Under every motor of a four-rotor drone a ring of light should glow, visible from all sides. The part that glows also lies between the motor and its pod, so it is part of the mount. Heights are from the pod's rim.
- Pod: bore Ø19.8, outside Ø22. Two Ø3.9 bosses at (0, ±4.5) rise to −0.6.
- Lamps: on a board in the pod, top face at −3.2, shining up.
- Motor: base Ø12, underside at 0.4. Two M1.6 screws pull it down through the bosses. Its lead tab is at 180°, 5 to 7.6 from the centre. Three Ø0.8 wires go down from the tab, side by side, 6.7 from the centre; the small plug on their far end, three ways at 1.2 pitch and under 2 thick, has to pass the ring first.
- Spinning bell: Ø17, from 3.3 upward.
- Loads: 1 N up, 7.5 mN m of torque, about 90 N of clamping at each screw.
- Quantity: 240,000 a year.

Milky polycarbonate spreads the light of a few lamps round the ring and is tough enough to be clamped under a motor. It is moulded in one piece, and the mould parts at the shoulder.

The floor fills the 1 mm between bosses and motor. Clamping therefore passes straight through it, and the screws carry the 1 N of lift. A Ø19.5 spigot centres the ring in the pod. Its Ø21 shoulder lies on the rim, which supports the floor all round, not just at two bosses.

Above the rim the wall rises to 3.8 mm, which is the part that shows. It reaches 0.5 mm past the bell's lower edge, so the bore is Ø18 there and leaves 0.5 mm round the spinning bell.

Three windows in the floor let light up; the one at 180° also passes the motor's plug, end first, and then its wires. It is 5.4 by 2.9 mm; the plug's contacts span 2.4 mm, which leaves 1.5 mm at each side for its housing. The screw holes are Ø1.8.

CAD program (CadQuery, mm):

```python
"""Light ring. Its shoulder lies on the pod's rim, so the motor on its floor is carried all round."""

import cadquery as cq

CLEAR = {1.4: 1.6, 1.6: 1.8, 1.7: 2.0, 2: 2.3}
POD_BORE = 19.8
RING_D, RING_H, RING_FLOOR = 21, 3.8, (-0.6, 0.4)
MOTOR_SCREWS = [(0, -4.5), (0, 4.5)]
BELL_D = 17

low, high = RING_FLOOR
spigot, bore = POD_BORE / 2 - 0.15, BELL_D / 2 + 0.45

ring = (
    cq.Workplane("XZ")
    .polyline([
        (2.6, low), (spigot, low), (spigot, 0), (RING_D / 2, 0),
        (RING_D / 2 - 0.5, RING_H), (bore + 0.05, RING_H), (bore, high), (2.6, high),
    ])
    .close()
    .revolve(360, (0, 0, 0), (0, 1, 0))
    .faces(">Z").edges(cq.selectors.RadiusNthSelector(-1)).fillet(0.5)
)

floor = cq.Workplane("XY", origin=(0, 0, low))
screws = floor.pushPoints(MOTOR_SCREWS).circle(CLEAR[1.6] / 2).extrude(high - low)
windows = (  # one passes the motor's plug
    floor.polarArray((5.6 + 8.5) / 2, 60, 360, 3)
    .rect(8.5 - 5.6, 2 * 2.7)
    .extrude(high - low)
    .edges("|Z").fillet(0.8)
)

result = ring.cut(screws).cut(windows)
```
